A rescue robot's gripper closes on limbs, clothing and lines up to 100 mm thick. Design the jaw; two alike face each other, one turned over. Datum: the gripper's centreline, level with the pivots; x outward, y forward. The jaw turns on a bush 8 mm outside at (19, 0), in a slot 8.3 mm wide between ears. A 4.96 mm pin at (15, 31) joins it to a 2 mm link on each face. In this position the jaw is 12 degrees from shut, and it opens 18 degrees further. The tips should reach about 110 mm ahead of the pivots and meet when shut. Between the jaws a yoke moves within 10 mm of the centreline. Each tip grips with 98 N. In towing, one jaw may take all 490 N at its tip, pulling forward and 20 degrees out of its plane. Salt water; 2,400 a year.

The tow must not depend on friction, so the tips turn inward and hook behind what they hold. In the given position they stand about 15 mm inside the widest part of the inner edge. They end in a 3.5 mm radius, which is kinder to a limb. Across the 8 mm thickness both edges are rounded by 1 mm, round the tip and along the inner side: square ones would press into a limb at 98 N, and a tow 20 degrees out of the plane would pull one of them into the skin. The cutter runs on along the outer side too. It spares the eyes round the two holes, which keep their full thickness between the ears and the links.

With its edges rounded, a flat plate does all this, and the same cut piece serves both sides. I laser-cut it from 6061-T6, mill the edges round, ream the two holes and hard anodise it, to 25 µm at most. Half the layer grows outward, so the 5 mm hole closes to 4.975 mm and still takes the 4.96 mm pin; the usual 50 µm would close it to 4.95 mm. At 8 mm it fills the slot with 0.3 mm of play. The pivot hole is 8 mm with 3 mm of metal round it, and the link hole 5 mm with 2.5 mm.

Towing on one hook is the hard case, since 490 × 0.34 = 167 N bends the plate sideways as well. With square edges I estimate a peak of 186 MPa. The rounding takes a little metal from beside the windows and adds 5% at most, which makes 186 × 1.05 = 195 MPa against a yield of 240, to be proved by a pull test. The outer edge bows out to give depth in the middle, and three windows along the jaw take out weight.

The part in build123d (millimetres):

```python
"""Jaw."""

from math import radians, sin, tan
from build123d import *

def hole(at, along, d, depth, **more):
    """A drilled hole; more: tap, tap_depth, pitch, countersink, ream."""
    return {"at": list(Vector(at)), "along": list(Vector(along).normalized()), "d": d, "depth": depth, **more}


PIVOT_X = 19
JAW_T = 8
JAW_PIN = (15, 31)
TIP_R, EDGE_R = 3.5, 1  # of the tip in plan, and of the edges across the thickness
EAR_R = 7
JAW_EDGE = [(13, -3), (25.1, -3.4), (58, 58, 60), (53, 97, 35), (39, 115.5, 16), (1.54, 115.5, TIP_R), (33, 106.5, 8), (39.5, 85, 35), (30, 57, 60), (11.2, 34.2), (15.5, 14, 15)]  # the tips hook in behind a limb; a tip's two sides would meet at x = 1.54, and its radius is centred on (26.5, 112)
JAW_WINDOWS = [[(22, 18.5, 3), (29, 14.5, 3), (40, 35.5, 3), (26, 42.5, 3)], [(31, 46.5, 2.5), (42.5, 40.5, 3), (51, 58, 30), (50.5, 76.5, 2.5), (42, 77, 2.5), (36, 55, 30)], [(42.6, 82, 1.5), (50.4, 81.5, 1.5), (48.6, 95.5, 25), (37.4, 109.5, 1.5), (42, 94, 25)]]
JAW_HOLES = [hole((PIVOT_X, 0, JAW_T), (0, 0, -1), 7.8, JAW_T + 3, ream=8), hole((*JAW_PIN, JAW_T), (0, 0, -1), 4.8, JAW_T + 3, ream=5)]
CUT = Mode.SUBTRACT


def outline(points, plane=Plane.XY):
    """A face through corners (u, v), rounded corners (u, v, radius) and arcs (u, v, "via")."""
    spots, stops = [Vector(p[0], p[1]) for p in points], []
    for k, p in enumerate(points):
        before, here, after = spots[k - 1], spots[k], spots[(k + 1) % len(points)]
        if len(p) == 2:
            stops.append([here])
        elif p[2] == "via":
            stops.append([before, here, after])
        else:
            a, b = (before - here).normalized(), (after - here).normalized()
            half = radians(a.get_angle(b)) / 2
            stops.append([here + a * (p[2] / tan(half)), here + (a + b).normalized() * (p[2] / sin(half) - p[2]), here + b * (p[2] / tan(half))])
    edges = []
    for stop, following in zip(stops, stops[1:] + stops[:1]):
        if len(stop) == 3:
            edges.append(Edge.make_three_point_arc(*stop))
        if (following[0] - stop[-1]).length > 1e-6:
            edges.append(Edge.make_line(stop[-1], following[0]))
    face = Face(Wire(edges))
    return plane * (face if face.normal_at().Z > 0 else -face)


def section(points):
    """Half a section about the z axis, from (radius, z)."""
    return outline(points, Plane.XZ)


def bores(holes):
    """What drill, reamer, tap and countersink take away."""
    tools = []
    for h in holes:
        r, wide = h["d"] / 2, h.get("ream", h["d"]) / 2
        mouth = [(wide, -0.5)]
        if "tap" in h:
            mouth = [(h["tap"] / 2, -0.5), (h["tap"] / 2, h["tap_depth"]), (r, h["tap_depth"])]
        if "countersink" in h:
            mouth = [(h["countersink"] / 2, -0.5), (h["countersink"] / 2, 0), (wide, h["countersink"] / 2 - wide)]
        tools.append(Plane(h["at"], z_dir=h["along"]) * Solid.revolve(section([(0, -0.5), *mouth, (wide, h["depth"]), (0, h["depth"] + 0.6 * r)]), 360, Axis.Z))
    return tools


with BuildPart() as piece:
    extrude(outline(JAW_EDGE), amount=JAW_T, dir=(0, 0, 1))
    front = piece.faces().sort_by(Axis.Y)[-1]
    fillet(front.edges().filter_by(Axis.X), EDGE_R)  # runs on round the tip and along both sides, which are tangent
    for at, r in (((PIVOT_X, 0), EAR_R), (JAW_PIN, 5)):  # the eyes keep the full thickness
        extrude(Pos(*at, 0) * Face(Wire.make_circle(r)), amount=JAW_T, dir=(0, 0, 1))
    extrude([Pos(0, 0, -1) * outline(window) for window in JAW_WINDOWS], amount=JAW_T + 2, dir=(0, 0, 1), mode=CUT)
    add(bores(JAW_HOLES), mode=CUT)

result = piece.part
```
